In the middle of a lamp housing's face is an opening, 118 × 110 mm, round a disc with holes through which sensors watch the hot panel. A fan pressurises the housing behind it. Without a barrier the air would rush out there instead of cooling the lamps. That barrier is your job; 300 a year.

Datum: the centre of the face's front. The face is 1 mm thick. Four M4 standoffs on a 70 mm square end 25.5 mm behind the front, and your part goes on them. An 84 mm square sensor board, on 3 mm spacers, sits in front of it on the same screws. A 4.3 mm cable must come through 52 mm below centre. Let a little fresh air wash over the sensors. The fan's screws reach forward to 30 mm behind the front. Reflectors leave 238 mm of width.

A shallow open tray does this: its floor sits on the standoffs, and its four walls reach forward to the face. It is 1.5 mm 5052, laser-cut and folded. That is light, and needs no tool at this quantity.

At 134 × 126 mm the tray overlaps the opening by 8 mm on every side. The walls stop 0.3 mm short of the face's back. The gap leaks little, and the tray cannot push the thin face outwards when the screws are tightened.

Its floor lies 24 to 25.5 mm behind the front, 4.5 mm clear of the fan's screws. Four 4.5 mm holes share the board's screws. Three 10 mm holes above the board admit fresh air, and a fourth below it passes the cable. The walls stop short of each other at the corners, so the folds need no welding.

The part in FreeCAD (millimetres):

```python
"""Sensor shroud. Shuts the face's centre opening off from the fan, whose air must so pass the lamps; a little fresh air bleeds in over the sensors.
The origin is the centre of the floor's front, 24 mm behind the face's front; z points back, toward the fan, and y points down."""

import FreeCAD as App
import Part
from FreeCAD import Vector

FACE_T = 1
BACK_T = 1.5
WELL_X = -62
POD_HOLES = 70
STAND_L = 35
SHROUD_SIZE, BLEED_D, BLEED_HOLES, POD_INLET = (134, 126), 10, [(y, 48) for y in (-20, 0, 20)], (0, -52)
BOX_T = 1.5
Z = Vector(0, 0, 1)
BOTH = (-1, 1)


def grid(a, b):
    return [(s * a / 2, t * b / 2) for s in BOTH for t in BOTH]


def block(span, length, top, radius):
    """A block from the walls' front edge up to top, its two top edges along y rounded."""
    box = Part.makeBox(span, length, top + wall, Vector(-span / 2, -length / 2, -wall))
    edges = [e for e in box.Edges if abs(e.CenterOfMass.z - top) < 1e-6 and abs(e.CenterOfMass.x) > 1]
    return box.makeFillet(radius, edges)


def folded(span, length, thickness, radius):
    """A sheet bent into a channel along y: span is its outside width, and radius is the inside radius."""
    outside = block(span, length, thickness, radius + thickness)
    return outside.cut(block(span - 2 * thickness, length, 0, radius))


SHROUD_X = WELL_X + BACK_T + STAND_L + BOX_T
wall = -SHROUD_X - FACE_T - 0.3
holes = [([(y, -z) for y, z in (*BLEED_HOLES, POD_INLET)], BLEED_D), (grid(POD_HOLES, POD_HOLES), 4.5)]

(w, h), root = SHROUD_SIZE, 2 * BOX_T
sides = folded(w, h - 2 * root, BOX_T, BOX_T)
ends = folded(h, w - 2 * root, BOX_T, BOX_T).rotated(Vector(0, 0, 0), Z, 90)
part = sides.fuse(ends).removeSplitter()
for places, d in holes:
    part = part.cut([Part.makeCylinder(d / 2, BOX_T + 2, Vector(x, y, -1)) for x, y in places])

result = part
Part.show(result)
```
